Each digit of a pneumatic glove has a soft bellows, and this bracket anchors its air end to the cloth on the back of the hand. Five a glove, 100,000 a year.

Datum: the bellows' axis, z toward the fingertip, cloth at y 13.5. The bellows has a neck of 11, and behind it a spout of 6 with a bead of 7.4; the spout's plain length runs from z -2.9 to -1.5. It must go in and out by hand, without cement. A tube of 5.5 is pushed on behind it. The next bracket's sewing flange begins at z 10, and the neighbours stand 19 to each side. The bellows' pleats are 18 across and start at z 3; the middle finger's bracket stands 6 further forward than those beside it, next to their pleats. At the pump's highest pressure the bellows pushes back with 19 N along its axis. At its strongest suction, half that pressure, the bellows pulls forward with up to 10 N. The bracket is sewn to cloth that doesn't stretch.

The push acts 12.6 above the middle of the sewing flange: 19 x 12.6 = 240 N mm that tips the bracket backward. The flange therefore runs back to z -11 as a heel. With the front stitches at z 4.8 that gives a lever of 15.8 and about 15 N at the heel. Bending the bare flange at the bracket's rear face, where its draft leaves 12.9 x 1.7, that makes 15 x 7 / 6.2 = 17 MPa. ABS carries it, and two ribs and a fillet bring it down further for a load that repeats.

The spout pops through a web 1.4 thick with a 6.1 hole. The 7.4 bead holds behind it: the suction's 10 N on its ledge of 13 mm² is 0.8 MPa, little for the bellows' TPU. A lead-in in front helps it through. A cup in front centres the neck.

It is moulded. The web is formed from both sides, and a slide makes the four 1.5 stitch holes. A window through the foot cores it out, but the walls aren't even: 1.6 toward the cup, 2.5 at the sides and 3 on the cloth, where a sink mark is hidden. The body is 17 wide, so brackets side by side clear by 2, and the middle finger's clears the pleats beside it by 1.5.

The part in CadQuery (millimetres):

```python
"""Inlet. The bellows' spout snaps through its web, and the air tube goes on behind."""

import math

import cadquery as cq

PITCH = 20  # from holder to holder
NECK_D = 11
SPOUT_D = 6
WEB_Z = (-2.9, -1.5)
RISE = 13.5  # from the cloth to the bellows' axis
COLLAR_R, COLLAR_W = 8.5, 5.5
FOOT_W = 13
FOOT_WALL = 2
TAB_T, TAB_GAP, INLET_HEEL = 1.8, 0.06, 11  # sewing flange under each foot; on a straight digit each butts against the next
STITCH_D, STITCH_SPAN, STITCH_Z, STITCH_EDGE = 1.5, 5, 4.8, 2.2  # four holes in each flange, sewn like a button's
GUSSET_T, GUSSET_H, COVE_R = 1.5, 4, 0.8  # two ribs and a fillet brace the flange of each end bracket
PLAY = 0.1
INLET_FRONT = 1.7
INLET_BACK = 4
DRAFT = 1


def turned(points):
    """A solid of revolution about Z through (radius, z) points."""
    return cq.Workplane("XZ").polyline(points).close().revolve(360, (0, 0, 0), (0, 1, 0))


TAB_R = (PITCH - TAB_GAP) / 2
INLET_STITCHES = (STITCH_EDGE - INLET_HEEL, STITCH_Z)


def stitch_holes(z):
    return (
        cq.Workplane("XZ", origin=(0, RISE, 0))
        .pushPoints([(side * STITCH_SPAN / 2, z) for side in (-1, 1)])
        .circle(STITCH_D / 2)
        .extrude(TAB_T)
    )


def sewing_flange(end, row):
    """It thins by its draft from z = 0 to its end. The end is round about the anchor, so that it meets its neighbour however the digit is splayed."""
    return (
        cq.Workplane("XY", origin=(0, RISE - TAB_T / 2, 0))
        .rect(FOOT_W, TAB_T)
        .extrude(math.copysign(abs(end) + 1, end), taper=0.6)
        .intersect(cq.Workplane("XZ").circle(abs(end)).extrude(1.5 * RISE, both=True))
        .cut(stitch_holes(row))
    )


def flange_braces(root, end):
    """Two ribs and a fillet between a bracket's face at z = root and the flange behind it."""
    top = RISE - TAB_T + 0.15
    slope = (
        cq.Workplane("YZ")
        .polyline([
            (top + GUSSET_H, 2 * end - root),
            (top + GUSSET_H, 2 * root - end),
            (top - 2 * GUSSET_H, 2 * root - end),
        ])
        .close()
        .extrude(FOOT_W, both=True)
    )
    ribs = (
        cq.Workplane("XY", origin=(0, top - GUSSET_H + 0.5, root + 0.5))
        .rarray(FOOT_W - GUSSET_T - 0.4, 1, 2, 1)
        .rect(GUSSET_T, 2 * GUSSET_H)
        .extrude(end - root - 0.5, taper=0.6)
        .intersect(slope)
    )
    cove_axis = (0, top - 0.15 - COVE_R, root - COVE_R)
    cove = (
        cq.Workplane("YZ", origin=cove_axis)
        .rect(COVE_R + 0.65, COVE_R + 0.5, centered=False)
        .extrude(FOOT_W / 2 - 1, both=True)
        .cut(cq.Workplane("YZ", origin=cove_axis).circle(COVE_R + 0.05).extrude(FOOT_W, both=True))
    )
    return ribs.union(cove)


def bracket(width, depth, taper=0):
    collar = cq.Workplane("XY").circle(COLLAR_R).extrude(depth, taper=taper)
    foot = cq.Workplane("XY", origin=(0, RISE / 2, 0)).rect(width, RISE).extrude(depth, taper=taper)
    return collar.union(foot)


def inlet_seat():
    """The cup for the bellows' neck, and the lead-in for its bead; both widen toward the front."""
    front = WEB_Z[1]
    return turned([(0, front - 0.5), (SPOUT_D / 2 + PLAY / 2, front - 0.5), (SPOUT_D / 2 + 0.5, front), (NECK_D / 2 + PLAY, front), (COLLAR_R - 1.6, 0),
                   (COLLAR_R - 1.4, COLLAR_W), (0, COLLAR_W)])


back, front = WEB_Z
tube_seat = turned([(0, -INLET_BACK), (COLLAR_R - 1.6, -INLET_BACK), (COLLAR_R - 1.8, back), (SPOUT_D / 2 + PLAY, back), (SPOUT_D / 2 + PLAY / 2, front - 0.5),
                    (0, front - 0.5)])
window = (
    cq.Workplane("XY", origin=(0, (COLLAR_R + RISE - 3) / 2, 0))
    .placeSketch(cq.Sketch().rect(FOOT_W - 2 * FOOT_WALL - 1, RISE - COLLAR_R - 3).vertices().fillet(0.9))
    .extrude(INLET_BACK, both=True, taper=-DRAFT)
)

result = (
    bracket(FOOT_W, INLET_FRONT)
    .union(bracket(FOOT_W, -INLET_BACK, taper=DRAFT))
    .union(sewing_flange(-INLET_HEEL, INLET_STITCHES[0]))
    .union(sewing_flange(TAB_R, INLET_STITCHES[1]))
    .union(flange_braces(-INLET_BACK, INLET_STITCHES[0]))
    .cut(inlet_seat())
    .cut(tube_seat)
    .cut(window)
)
```
